- The square piece of a toddler's shape sorter; 100,000 a year.
- Its own opening is 33.6 mm square with R5.5 corners. It should drop in easily, upright or upside down.
- It must not enter that opening lying on its side, where it would slip past the sensing nub in the chute.
- It must not enter the round opening of 38 mm either.
- A separate closure forms the lowest 2 mm. It has the block's outline and a locating ring 1.5 high, set 1.9 mm in from the outline.
- It gets hammered through the chute, thrown and chewed.
- No sharp edges.

A solid block would be heavy and sink as it cools, so this is a cup with 1.8 mm walls, open at the foot where the closure goes on. ABS takes hammering and welds well, and injection moulding gives shape and colour in one shot.

The outline is 32.2 mm square with R4.8 corners, 0.7 mm smaller a side than its opening. Its corners lie 20.8 mm from the centre, against the round opening's 19, so it stays out.

The height with the closure is 33.5 mm. On its side the block would then show a section of 32.2 x 33.5, whose edges are sharper than the opening's R5.5 corners and foul them. At 30 mm high it would just pass.

The walls draw in by 0.6° toward the top, whose edge is rounded R2.6. The top is 2.3 mm thick, with a panel sunk by 0.7.

The part in CadQuery (millimetres):

```python
"""Square block."""

import cadquery as cq

FINE = 0.6
SQUARE_SIDE, SQUARE_CORNER = 33.6, 5.5
BLOCK_PLAY = 0.7
BLOCK_WALL = 1.8
BLOCK_LID = 2
SQUARE_HIGH = 33.5  # too long to enter its own opening on its side, where it would slip past the nub


def opening(less=0):
    """The outline of a sorter opening about its middle, less so much all round."""
    side = SQUARE_SIDE - 2 * less
    return cq.Sketch().rect(side, side).vertices().fillet(SQUARE_CORNER - less).reset()


def drafted(sketch, root, tip, edge, draft):
    """The sketch drawn from height root to tip, with draft and a rounded far edge."""
    return (
        cq.Workplane("XY", origin=(0, 0, root))
        .placeSketch(sketch)
        .extrude(tip - root, taper=draft)
        .faces(">Z")
        .edges()
        .fillet(edge)
    )


high = SQUARE_HIGH

hollow = drafted(opening(BLOCK_PLAY + BLOCK_WALL), BLOCK_LID, high - 2.3, 0.8, FINE)
recess = (
    cq.Workplane("XY", origin=(0, 0, high - 0.7))
    .placeSketch(opening(BLOCK_PLAY + 3.8))
    .extrude(1.7)
)
cup = drafted(opening(BLOCK_PLAY), BLOCK_LID, high, 2.6, FINE).cut(hollow).cut(recess)

result = cup
```
